- The last stop of an electric cylinder, for when motor and brake fail to halt the rod on its way out.
- Datum: the end cap's flat inner face. The buffer is glued to it, centred on the rod.
- It sits round a 35 mm rod and inside a 50 mm bore. It must touch neither at rest.
- The piston's flat end comes within 85 mm of the datum in normal work. A switch trips 2 mm further on, and at least 28 mm must then stay free for the motor to stop in.
- Energy: up to 50 J in one blow.
- Force: no more than 6.6 kN, for the sake of screws and bearings.
- Grease is present; blows are rare.
- 360 a year.

A soft ring between two flat faces needs no shape of its own, so the buffer is a length sawn from polyurethane tube, 95 Shore A, which stands grease. At 360 a year a mould would not pay.

The tube is 36.5 mm inside and 46 mm outside, which leaves 0.75 mm to the rod and 2 mm to the bore. It needs that room, because rubber keeps its volume and swells as it shortens. Its 615 mm² of section fills the 1,001 mm² between rod and bore when it is squeezed by 39%, or 21 mm. There it turns solid.

At 55 mm long it leaves the motor 28 mm beyond the switch. Squeezed by 30%, or 16.5 mm, I estimate 6.6 kN, and ½ × 6.6 × 16.5 = 54 J. The force is to be tested.

CAD program (CadQuery, mm):

```python
"""Front buffer."""

import cadquery as cq

FRONT_BUFFER = (36.5, 46, 55)


def make_sleeve(inside, outside, length):
    """A plain ring."""
    return cq.Workplane("XY").circle(outside / 2).circle(inside / 2).extrude(length)


result = make_sleeve(*FRONT_BUFFER)
```
